- Cover for the middle segment of a robot's longest finger; one a hand, 50 a year, with no budget for moulding tools.
- Datum: middle joint's axis; x toward the tip, y toward the back. The end joint is at x = 30 mm.
- Inside is a metal core: a bar 5.6 mm wide with its front face at y = -3 mm and an M2 thread there at x = 15 mm. Its fork at the root is 13 mm over the screw heads.
- A tongue on the core's back, 5.6 mm wide with a round root at x = 24.8 mm, must stay visible.
- The cover goes on from the tip end, before the next segment is fitted.
- A curved trim plate is glued to the back near the root: 9.8 × 6.4 × 1 mm, inside radius 14 mm, underside at y = 7.1 mm.
- The finger folds toward the palm by about 100° at the root and 77° at the end.
- The next finger's axis is 18.5 mm away, and that finger is 16.8 mm wide.

Because the cover can slide on from the tip, it is a single tube and needs no joint. Powder printing in PA12 makes the closed shape without a tool; it is then painted.

The wall is 0.9 mm. The tube is 17.4 mm wide at the root, which clears the fork's screw heads inside and leaves 1.4 mm to the next finger. It narrows toward the tip.

Both ends are cut back steeply on the palm side, so the neighbouring segments can fold in. Only about 12 mm of the front remains, and the one M2 screw sits in it. A boss there rests on the core's bar, with 2 mm of plastic under the sunk head.

On the back, a notch follows the core's tongue with 0.3 mm at each side, and its edge flares outward. The trim plate's recess would leave only about 0.1 mm of wall at the root, so a land underneath brings it back to nearly 0.9 mm along the middle. The recess's floor curves down toward its sides and the land is flat below, so only about 0.44 mm is left at the side edges; the glued plate backs most of that thin strip. A fine groove along each side is decoration.

CAD program (CadQuery, mm):

```python
"""Middle shell long."""

import math
import cadquery as cq

MIDDLE = 30  # middle pivot to end pivot
LUG = 2.8
HEAD_SEAT = 4.2
M2_CLEAR = 2.2
MIDDLE_BAR = -3
TONGUE_R = 5.2
MIDDLE_SCREW = 15
FINGER_WALL = 0.9
GLUE = 0.08
SEAM_GROOVE = (0.3, 0.15)
FLARE_Y, FLARE = 6.25, 2  # where the blend round a middle shell's notch begins; how much a blend widens for each mm that it rises
MIDDLE_HALF = (8.7, 8.3, 8.1)  # at its root, waist and end
MIDDLE_PLATE, MIDDLE_PLATE_W = 9.8, 6.4
MIDDLE_PLATE_Y = 7.1
PLATE_CROWN = 14


def polar(r, angle):
    return r * math.cos(math.radians(angle)), r * math.sin(math.radians(angle))


def section(x, half, y0, y1, n):
    """A closed outline across X at x. n: 2 is an ellipse, 3 full, 8 nearly square."""
    full = 2 ** (-1 / n)
    k, more = min((full - 0.5) / 0.375, 1), max(full - 0.875, 0) / 0.078
    corner = [(1, 0), (1, 0.6 * k + 0.3 * more), (0.7 + 0.3 * k, 0.3 + 0.6 * k + 0.1 * more)]
    corner += [p[::-1] for p in corner[::-1]]
    edges = []
    for side, high, back in ((half, y1, 0), (-half, y1, 1), (-half, y0, 0), (half, y0, 1)):
        points = [cq.Vector(x, high * v, -side * u) for u, v in corner]
        edges.append(cq.Edge.makeBezier(points[::-1] if back else points))
    return cq.Wire.assembleEdges(edges)


def even(rows, count):
    """Rows at even steps, on curves that pass through the given ones without overshooting."""
    steps = [math.hypot(b[0] - a[0], max(abs(v - u) for u, v in zip(a[1:4], b[1:4]))) for a, b in zip(rows, rows[1:])]
    rates = [[(v - u) / h for u, v in zip(a, b)] for a, b, h in zip(rows, rows[1:], steps)]
    slopes = [rates[0], *([2 * p * q / (p + q) if p * q > 0 else 0 for p, q in zip(a, b)] for a, b in zip(rates, rates[1:])), rates[-1]]
    starts, out = [sum(steps[:k]) for k in range(len(steps))], []
    for i in range(count):
        s = i * sum(steps) / (count - 1)
        k = sum(start <= s for start in starts) - 1
        t, h = (s - starts[k]) / steps[k], steps[k]
        out.append([(1 + 2 * t) * (1 - t) ** 2 * a + t * (1 - t) ** 2 * h * p + t * t * (3 - 2 * t) * b + t * t * (t - 1) * h * q
                    for a, b, p, q in zip(rows[k], rows[k + 1], slopes[k], slopes[k + 1])])
    return out


def middle_body(wall=0.0):
    """A smooth solid along X through rows (x, half width, y0, y1, n), drawn in by wall; a room runs past the body's open ends."""
    root, waist, end = MIDDLE_HALF
    rows = [
        (-1, root, -7.2, 7.8, 2.9),
        (7, (root + waist) / 2, -7.1, 7.7, 2.9),
        (MIDDLE - 11, waist, -7, 7.2, 2.8),
        (MIDDLE, end, -6.9, 6.7, 2.8),
    ]
    inner = []
    for k, r in enumerate(rows):
        a, b = rows[max(k - 1, 0)], rows[min(k + 1, len(rows) - 1)]
        half, y0, y1 = (r[i] + way * wall * math.hypot(1, (b[i] - a[i]) / (b[0] - a[0])) for i, way in ((1, -1), (2, 1), (3, -1)))
        inner.append((r[0], half, y0, y1, r[4]))
    if wall:
        inner[0] = (inner[0][0] - 0.2, *inner[0][1:])
        inner[-1] = (inner[-1][0] + 0.2, *inner[-1][1:])
    return cq.Workplane(obj=cq.Solid.makeLoft([section(*r) for r in even(inner, 10)]))


def outline(*corners):
    """A sketch from corners (x, y) or (x, y, radius)."""
    points = [c[:2] for c in corners]
    sketch = cq.Sketch().polygon(points + points[:1])
    for x, y, *radius in corners:
        if radius:
            sketch = sketch.reset().vertices(cq.selectors.NearestToPointSelector((x, y, 0))).fillet(radius[0])
    return sketch.reset()


def belt(y, *circles):
    """The belt round circles (x, z, radius), listed anticlockwise, at height y."""
    following = circles[1:] + circles[:1]
    runs = []
    for (ax, ay, ar), (bx, by, br) in zip(circles, following):
        out = math.degrees(math.atan2(by - ay, bx - ax) - math.acos((ar - br) / math.hypot(bx - ax, by - ay)))
        u, v = polar(1, out)
        runs.append((out, (ax + ar * u, ay + ar * v), (bx + br * u, by + br * v)))
    wire = cq.Workplane("XZ", origin=(0, y, 0)).moveTo(*runs[0][1])
    for (out, _, b), (next_out, c, _), (x, z, r) in zip(runs, runs[1:] + runs[:1], following):
        u, v = polar(r, out + (next_out - out) % 360 / 2)
        wire = wire.lineTo(*b).threePointArc((x + u, z + v), c)
    return wire.close()


length = MIDDLE
result = middle_body().cut(middle_body(FINGER_WALL))

roof = (
    cq.Workplane("XZ", origin=(0, 6.15, 0))
    .polyline([(0, -3.9), (10.6, -3.6), (10.6, 3.6), (0, 3.9)])
    .close()
    .extrude(-0.85)
)
boss = cq.Workplane("XZ", origin=(MIDDLE_SCREW + 0.25, MIDDLE_BAR, 0)).slot2D(5.9, 5.4).extrude(6.2 + MIDDLE_BAR)
result = result.union(roof).union(boss)

profile = outline(
    (0.3, 10), (0.3, 3.6, 1), (2.4, 1.2, 2), (2.8, -1.6, 2), (5.4, -3.6, 2), (11.2, -10),
    (length - 11, -10), (length - 7.3, -3.4, 2), (length - 4, -1.4, 2), (length - 3.8, 2.6, 3),
    (length - 1.3, 4.6, 1), (length - 1.3, 10),
)
result = result.intersect(cq.Workplane("XY").placeSketch(profile).extrude(10, both=True))

# The notch, and the blend round it
notch = [(length - TONGUE_R + LUG + 0.1, 0, LUG + 0.3), (length + 2, 0, LUG + 0.4)]
wide = [(x, z, r + FLARE) for x, z, r in notch]
flare = cq.Solid.makeLoft([belt(FLARE_Y, *notch).val(), belt(FLARE_Y + 1, *wide).val()], True)
result = result.cut(belt(2, *notch).extrude(-8)).cut(cq.Workplane(obj=flare))

# a seam runs along each side
width, depth = SEAM_GROOVE
seam = cq.Workplane("XY").box(length, width, 20).translate((length / 2, 0, 0)).cut(middle_body(depth))
result = result.cut(seam)

# The recess for a crowned plate
half, grow = MIDDLE_PLATE_W / 2, 0.25
plate_bed = (
    belt(
        MIDDLE_PLATE_Y - 2,
        (0.5, half - 0.5, 0.5 + grow),
        (0.5, 0.5 - half, 0.5 + grow),
        (MIDDLE_PLATE - half + 0.2, 0, half - 0.2 + grow),
    )
    .extrude(-5)
    .translate((0.3, 0, 0))
)
crown = cq.Workplane("YZ", origin=(-2.7, MIDDLE_PLATE_Y - PLATE_CROWN, 0)).circle(PLATE_CROWN - GLUE).extrude(25)
result = result.cut(plate_bed.cut(crown))

screw = cq.Workplane("XZ", origin=(MIDDLE_SCREW, 0, 0)).circle(M2_CLEAR / 2).extrude(10)
head = cq.Workplane("XZ", origin=(MIDDLE_SCREW, MIDDLE_BAR - 2, 0)).circle(HEAD_SEAT / 2).extrude(5)
result = result.cut(screw).cut(head)
```
